- Needed: 100,000 a year of the piece that closes the right-hand light channel of a toy drone from below and holds the diffuser to the foam disc.
- Datum: disc axis and floor; angles from +X, positive toward the tail. The channel runs from −73° to 60°.
- Diffuser above: its lower edge is at z 24.25, outer radius 100, wall 0.75. The edge has notches 1.7 high at ±23° and ±47°, 5.6 wide at the edge and 5.3 at their top.
- Diffuser posts: 2.9 mm across, ends at z 24.25, radius 90, at −67°, −23°, 23° and 56°, with pilots for 1.4 × 5 mm tapping screws (head 2.7 mm).
- Foam: a seat at z 24.25 from radius 93.4 outward, with 7.2 mm round recesses about the posts that open into it. The underside at the rim is z 23.5.
- The rim hits walls and must spring back.
- Moulds open straight.

This is a flat closing strip, so I make it as thick as the foam's seat is deep: 0.75 mm, from z 23.5 to 24.25, flush with the rim's underside. Polypropylene bends with the rim in a knock, and injection moulding gives ears, holes and tongues in one shot.

The band runs from radius 93.5 to 100, and its outer edge leans in by 0.3 mm toward the bottom. Four ears reach in to the diffuser's posts. Their 1.9 mm holes let a 1.4 mm screw pass with room for the foam's tolerance, and its 2.7 mm head still bears all round. Of the 5 mm screw, 4.25 mm is left for the post.

Outboard of the screws the edge could creep along the diffuser. Four tongues, 5 mm wide and 1.6 mm high, stand in the notches with 0.15 to 0.3 mm a side and key the two edges together. They are as thick as the diffuser's wall, so they close the notches flush.

The part in build123d (millimetres):

```python
"""Lower light rail right."""

import math
from functools import cache
from build123d import *

DISC_R = 100
CLEAR_D = 1.7
RAIL_IN_R = 93.5
RAIL_BOTTOM_Z = 23.5
RAIL_T = 0.75
SEAM_Z = RAIL_BOTTOM_Z + RAIL_T
RAIL_FROM, RAIL_TO = -73, 60
TAB_ANGLES, TAB_R, TAB_D = (-67, -23, 23, 56), 90, 7
CATCH_ANGLES, CATCH_W, CATCH_H = (-47, -23, 23, 47), 5, 1.6
LOW = (Align.CENTER, Align.CENTER, Align.MIN)


def tan(angle):
    return math.tan(math.radians(angle))


def polar(r, angle):
    return r * math.cos(math.radians(angle)), r * math.sin(math.radians(angle))


def level(z):
    return Plane.XY.offset(z)


def outline(points, radius=0, plane=Plane.XY):
    """A polygon, its corners rounded."""
    area = sum(a[0] * b[1] - b[0] * a[1] for a, b in zip(points, points[1:] + points[:1]))
    with BuildSketch(plane) as sketch:
        Polygon(*(points if area > 0 else points[::-1]), align=None)
        if radius:
            fillet(sketch.vertices(), radius)
    return sketch.sketch


def stud(x, y, d, z0, z1, draft=0, mode=Mode.ADD):
    """A round boss or hole, d across at z0, that narrows by the draft toward z1."""
    r0, r1 = d / 2, d / 2 - abs(z1 - z0) * tan(draft)
    with Locations((x, y, min(z0, z1))):
        if draft:
            Cone(*((r0, r1) if z1 > z0 else (r1, r0)), abs(z1 - z0), align=LOW, mode=mode)
        else:
            Cylinder(r0, abs(z1 - z0), align=LOW, mode=mode)


def turned(profile, start=0, arc=360):
    """A profile of (radius, height) swept about Z."""
    with BuildPart() as solid:
        revolve(outline(profile, plane=Plane.XZ.rotated((0, 0, start))), Axis.Z, arc)
    return solid.part


def tab_outline(angle, z, grow=0):
    """One of the round ears by which a rail grips the foam."""
    r, neck, root = TAB_D / 2 + grow, TAB_D / 2 - 0.3 + grow, RAIL_IN_R + 0.6
    with BuildSketch(level(z).rotated((0, 0, angle))) as sketch:
        with BuildLine():
            ThreePointArc((TAB_R + 1.2, neck), (TAB_R - r, 0), (TAB_R + 1.2, -neck))
            for s in (1, -1):
                ThreePointArc((TAB_R + 1.2, s * neck), (TAB_R + 2.6, s * (neck + 0.4)), (RAIL_IN_R - 0.1, s * (neck + 2.2)))
            Polyline((RAIL_IN_R - 0.1, neck + 2.2), (root, neck + 2.2), (root, -neck - 2.2), (RAIL_IN_R - 0.1, -neck - 2.2))
        make_face()
    return sketch.sketch


@cache
def make_lower_rail_right():
    """Closes the rail from below."""
    with BuildPart() as rail:
        add(turned([(RAIL_IN_R, RAIL_BOTTOM_Z), (DISC_R - 0.3, RAIL_BOTTOM_Z), (DISC_R, SEAM_Z), (RAIL_IN_R, SEAM_Z)], RAIL_FROM, RAIL_TO - RAIL_FROM))
        for angle in TAB_ANGLES:
            extrude(tab_outline(angle, RAIL_BOTTOM_Z), RAIL_T)
            stud(*polar(TAB_R, angle), CLEAR_D + 0.2, RAIL_BOTTOM_Z, SEAM_Z, mode=Mode.SUBTRACT)
        lug = math.degrees(CATCH_W / DISC_R)
        section = [(DISC_R - RAIL_T, SEAM_Z), (DISC_R, SEAM_Z), (DISC_R - 0.1, SEAM_Z + CATCH_H), (DISC_R - RAIL_T, SEAM_Z + CATCH_H)]
        for angle in CATCH_ANGLES:
            add(turned(section, angle - lug / 2, lug))
    return rail.part


result = make_lower_rail_right()
```
